- Closes the back of a small camera and carries all 31 g of it on a tilting hinge.
- Datum: middle of the camera's back, x across, y up, z forward, in mm.
- It fits a housing opening of 60.6 x 43.1.
- The main board's back lies at z 4. M2 screws pass at (-27, ±18.2), (11, -18.2), (27, -3.5) into the housing.
- The lens block at (17.3, 11), 14.4 square, reaches back to z -0.8. A foam cushion, 12 square and 4 thick, must press on it, squeezed by 30%.
- Power socket: mouth at (-3.7, 9, -4.9), facing back; its base, 12 x 10 round (-3.7, 11.25), reaches back to z -0.6. Record button, 3.5 across, at (-20, 8), ends at z 0.
- Ribbon socket on the board's back: 10 x 4 round (17.3, -1), reaches back to z 2.4.
- Hinge: M3, axis at y -18.75, z -6.6. A flat pillar on the -x side bears in the plane x 0.
- Light as possible; 100 a year, no moulds.

The hinge load has to spread over the lid, so its one lug, 6 mm thick with a 5.5 mm radius, runs up the back as a rib until it meets the power socket's hump. Its flat side lies at x 0, against the pillar.

The plate is 3 mm thick, and away from the lug three pockets thin it to 1.2 mm. It has 0.25 mm of play in the housing all round. Two humps make room behind: one 6.2 mm deep over the lens block and one 4.9 mm deep over the power socket, with a 7 x 5 mm window for the plug. Inside the first hump a block ends at z -3.6. That leaves 2.8 mm for the 4 mm cushion, the 30% squeeze.

Low bosses round the four screws reach z 4 and bear on the board. A 6 mm hole gives a fingertip or pen access to the button. PA12 printing forms all this without a mould.

The part in build123d (millimetres):

```python
"""Action camera lid. It carries the whole camera: its lug runs up as a rib to the humps."""

import math
from build123d import *

FOOT_T = 2  # this and the next levels place camera and hinge on the aircraft; they cancel out in KNUCKLE
LOWER_T, POST_L, TOP_T = 2.5, 20, 3
Z_FLOOR = FOOT_T + LOWER_T
Z_UNDER = Z_FLOOR + POST_L
Z_DECK = Z_UNDER + TOP_T
M2_CLEAR = 2.2
M3_CLEAR = 3.4
ACTION_W = 63
ACTION_H = 45.5
ACTION_Z = Z_DECK + 6 + ACTION_H / 2
WALL, LID_T, LID_PLAY = 1.2, 3, 0.25
EYE = (17.3, 11)
HUMPS = [(16.2, 10.25, 20.4, 20, 6.2), (-3.7, 10.25, 19.4, 20, 4.9)]  # x, y, width, height, depth: over the sensor and the power socket
LID_POCKETS = [(-12.5, -11, 21, 16), (21.5, -13.5, 13, 11), (-21.5, 6.5, 13, 15)]  # x, y, width, height: from inside, down to one wall, away from the lug
CASE_SCREWS = [(-27, -18.2), (11, -18.2), (-27, 18.2), (27, -3.5)]
CASE_BOSS = 6
CARD_Z = 4
POWER_AT, POWER_WINDOW = (HUMPS[1][0], 9, -HUMPS[1][4]), (7, 5)  # mouth of the power socket
RECORD_AT = (-20, 8)
RECORD_D = 3.5
RIBBON_SOCKET, RIBBON_AT = (10, 4, 1.6), (EYE[0], -1)
CUSHION_W = 12
CUSHION_Z = -3.6
HINGE_BACK = 6.6
HINGE_H = 10
HINGE_Z = Z_DECK + HINGE_H
KNUCKLE_R = 5.5
LUG_T = 6
LOW = (Align.CENTER, Align.CENTER, Align.MIN)
HIGH = (Align.CENTER, Align.CENTER, Align.MAX)


def polar(radius, angle, about=(0, 0)):
    return (about[0] + radius * math.cos(math.radians(angle)), about[1] + radius * math.sin(math.radians(angle)))


ROOM = (ACTION_W - 2 * WALL, ACTION_H - 2 * WALL)
KNUCKLE = (HINGE_Z - ACTION_Z, -HINGE_BACK)

foot, hump = LID_PLAY - ROOM[1] / 2, HUMPS[1][1] - HUMPS[1][3] / 2 + WALL
with BuildPart() as lid:
    with BuildSketch():
        RectangleRounded(ROOM[0] - 2 * LID_PLAY, ROOM[1] - 2 * LID_PLAY, 0.5)
    extrude(amount=LID_T)
    for x, y, width, height, depth in HUMPS:
        with BuildSketch():
            with Locations((x, y)):
                RectangleRounded(width, height, 1.2)
        extrude(amount=-depth)
        with Locations((x, y, LID_T)):
            Box(width - 2 * WALL, height - 2 * WALL, depth + LID_T - WALL, align=HIGH, mode=Mode.SUBTRACT)
    with BuildSketch(Plane.XY.offset(LID_T)):
        for x, y, width, height in LID_POCKETS:
            with Locations((x, y)):
                RectangleRounded(width, height, 2)
    extrude(amount=WALL - LID_T, mode=Mode.SUBTRACT)
    with Locations((*EYE, CUSHION_Z)):
        Box(CUSHION_W, CUSHION_W, CUSHION_Z + HUMPS[0][4] - WALL, align=HIGH)  # carries the lens's cushion
    with Locations(POWER_AT):
        Box(*POWER_WINDOW, WALL, align=LOW, mode=Mode.SUBTRACT)
    with Locations((*RIBBON_AT, CARD_Z)):
        Box(RIBBON_SOCKET[0] + 1, RIBBON_SOCKET[1] + 2, RIBBON_SOCKET[2] + 0.5, align=HIGH, mode=Mode.SUBTRACT)
    with Locations(RECORD_AT):
        Hole(RECORD_D / 2 + 1.25)
    with Locations(*[(x, y, LID_T) for x, y in CASE_SCREWS]):
        Cylinder(CASE_BOSS / 2 - 0.5, CARD_Z - LID_T, align=LOW)
        Hole(M2_CLEAR / 2 + 0.1)
    with BuildSketch(Plane.YZ):  # hinge lug
        with Locations(KNUCKLE):
            Circle(KNUCKLE_R)
        Polygon((foot, 0), polar(KNUCKLE_R - 0.1, 150, KNUCKLE), polar(KNUCKLE_R - 0.1, -70, KNUCKLE), (hump, 0.4 - HUMPS[1][4]), (hump, 0), align=None)
        with Locations(KNUCKLE):
            Circle(M3_CLEAR / 2, mode=Mode.SUBTRACT)
    extrude(amount=LUG_T)

result = lid.part
```
